- Joins the end of one frame tube to the side of another in a light, radio-controlled flying trike.
- Both tubes are 8 mm outside. Their axes cross at one point, at 47°. At some joints the true angle is up to half a degree off.
- The through tube runs on at both sides and must slide in during assembly.
- The whole frame is put together loose, squared on a table, and only then fixed for good.
- Worst load: 160 N of pull along the leaning tube, when the wing pulls at 3 g.
- Works in damp, petrol, oil and engine vibration.
- 132 a year, from a workshop that can't pay for moulds.

At 132 a year with no moulds, I sinter it in PA12 powder, which also allows blind bores at an odd angle. Epoxy holds both tubes. The 8.4 mm bores leave 0.2 mm all round for it, and over the 21 mm sleeve that play also takes up half a degree.

The loose frame can't be glued joint by joint, so each bore has a 1.5 mm port into a ring groove, and epoxy is injected once everything is square. Half-millimetre lead-ins help the tubes in.

The socket is 22 mm deep: 160 N over π × 8 × 22 = 553 mm² is 0.3 MPa, low even for epoxy on nylon. Its floor stands 14 mm from the crossing point, which keeps solid nylon between the two tubes. The sleeve is 14 mm outside and the socket 13 mm. The sleeve runs 5 mm behind the crossing and 16 mm ahead, under the leaning socket.

The part in CadQuery (millimetres):

```python
"""Tee 47."""

from math import ceil, cos, radians, sin
import cadquery as cq

SLEEVE_D, SLEEVE_BORE = 14, 8.4
SOCKET_D, SOCKET_BORE, SOCKET_DEPTH, LEAD_IN = 13, 8.4, 22, 0.5
GLUE_PORT, GLUE_RING = 1.5, (2, 0.4)  # epoxy is injected through the port into the ring (width, depth) once the frame stands dry-fitted


def sind(angle):
    return sin(radians(angle))


def cosd(angle):
    return cos(radians(angle))


def sleeve_ends(angle):
    """How far a tee's sleeve runs behind and ahead of its socket's axis."""
    return ceil(SOCKET_D / 2 * sind(angle)), ceil((SLEEVE_D / 2 * cosd(angle) + SOCKET_D / 2) / sind(angle))


def socket_floor(angle):
    return ceil((SLEEVE_D / 2 + SOCKET_BORE / 2 * cosd(angle)) / sind(angle) - 1e-6)


def glue_ring(middle):
    """The corners of the ring groove in a bore's section, as (along, radius)."""
    (width, depth), r = GLUE_RING, SOCKET_BORE / 2
    return [(middle + width / 2 + depth, r), (middle + width / 2, r + depth), (middle - width / 2, r + depth), (middle - width / 2 - depth, r)]


def glue_port(middle, length):
    """A cutter for a glue port, from a point on a bore's axis toward +y."""
    return cq.Workplane("XZ", origin=middle).circle(GLUE_PORT / 2).extrude(-length)


def socket(angle, start, bottom):
    """A blind socket for a frame tube, with a lead-in at its mouth and a glue port toward +y."""
    mouth, middle, r = bottom + SOCKET_DEPTH, bottom + SOCKET_DEPTH / 2, SOCKET_BORE / 2
    # local x runs along +y, local y along the socket's axis
    plane = cq.Plane(origin=(0, 0, 0), xDir=(0, 1, 0), normal=(sind(angle), 0, -cosd(angle)))
    wall = [(0, start), (SOCKET_D / 2, start), (SOCKET_D / 2, mouth - LEAD_IN), (SOCKET_D / 2 - LEAD_IN, mouth), (r + LEAD_IN, mouth), (r, mouth - LEAD_IN),
            *(corner[::-1] for corner in glue_ring(middle)), (r, bottom), (0, bottom)]
    return (
        cq.Workplane(plane)
        .polyline(wall).close()
        .revolve(360, (0, 0, 0), (0, 1, 0))
        .cut(glue_port((middle * cosd(angle), 0, middle * sind(angle)), SOCKET_D))
    )


def sleeve_bore(x0, x1):
    """The bore of a sleeve that is bonded on a frame tube, with its lead-ins and its glue port."""
    r, middle = SLEEVE_BORE / 2, (x0 + x1) / 2
    bore = [(x0, 0), (x1, 0), (x1, r + LEAD_IN), (x1 - LEAD_IN, r), *glue_ring(middle), (x0 + LEAD_IN, r), (x0, r + LEAD_IN)]
    return (
        cq.Workplane("XY")
        .polyline(bore).close()
        .revolve(360, (0, 0, 0), (1, 0, 0))
        .union(glue_port((middle, 0, 0), SLEEVE_D))
    )


angle = 47

(behind, ahead), bottom = sleeve_ends(angle), socket_floor(angle)

result = (
    cq.Workplane("YZ", origin=(-behind, 0, 0))
    .circle(SLEEVE_D / 2)
    .extrude(behind + ahead)
    .union(socket(angle, 1, bottom))
    .cut(sleeve_bore(-behind, ahead))
)
```
